Our machine hood has a flat roof and a bowed door, and the corner between them is still open. Please close it with a sloping piece that becomes part of the hood.

The datum is the foremost point of the bow, 2 mm above the door's top edge. In plan the door is an arc of 1,000 mm radius. The piece runs from 221 mm left of the datum to 49 mm right of it. Its lower edge is level and follows the door's arc. Its upper edge is level too, 31.5 mm higher and 19.7 mm further back, and meets the roof's front edge, which has the same bow. The roof is 1.5 mm aluminium sheet, painted.

It carries nothing but a hand leaning on it and wet wiping. The joint with the roof should not show. 40 hoods a year.

The slope leans back by atan(19.7/31.5) = 32 degrees and is 37.2 mm wide. Both arcs have the same radius, so parallel lines join them and the surface is a slanted cylinder, not a cone. Plain rolls make round cylinders, so I look for one that fits.

Tilted by 32 degrees, a cylinder of 1,000/cos 32° = 1,179 mm radius shows a bow of 1,000 mm in plan at its foremost point. Over 221 mm the difference is too small to see. The strip is therefore rolled to 1,179 mm.

To lie level once it is tilted, both long edges are cut as shallow arcs in the sheet before rolling. The strip is 270 mm long.

I use 5052 at 1.5 mm, the roof's own thickness: it rolls without cracking and welds to the roof with even heat. The seam is dressed and the strip is painted together with the hood, which hides the joint.

The model, in CadQuery:

```python
"""Brow. A rolled strip that leans back from the door to the hood's top; z points inward, y down its slope."""

import math
import cadquery as cq

SHEET = 1.52
HOOD_LEFT = -341
BOW_X, BOW_R = -120, 1002  # the bow's foremost point, and the radius of the machine base's front edge, 2 mm outside the door's
FRAME_TOP = 285
HOOD_RIGHT = -71
HOOD_TOP = FRAME_TOP + SHEET
DOOR_R = BOW_R - 2
BROW_Z, BROW_LEAN = 255, 32

lean = math.radians(BROW_LEAN)  # a welded strip, as brake and rolls can't form the hood in one
radius, width = DOOR_R / math.cos(lean), (HOOD_TOP - BROW_Z) / math.cos(lean)
low = [(x, -math.tan(lean) * (radius - math.sqrt(radius ** 2 - x ** 2))) for x in (HOOD_LEFT - BOW_X, -80, HOOD_RIGHT - BOW_X)]
high = [(x, y - width) for x, y in low]

rolled = (
    cq.Workplane("XZ", origin=(0, 100, radius))
    .circle(radius)
    .circle(radius - SHEET)
    .extrude(200)
)

result = (
    cq.Workplane("XY", origin=(0, 0, -10))
    .moveTo(*low[0])
    .threePointArc(low[1], low[2])
    .lineTo(*high[2])
    .threePointArc(high[1], high[0])
    .close()
    .extrude(40)
    .intersect(rolled)
)
```
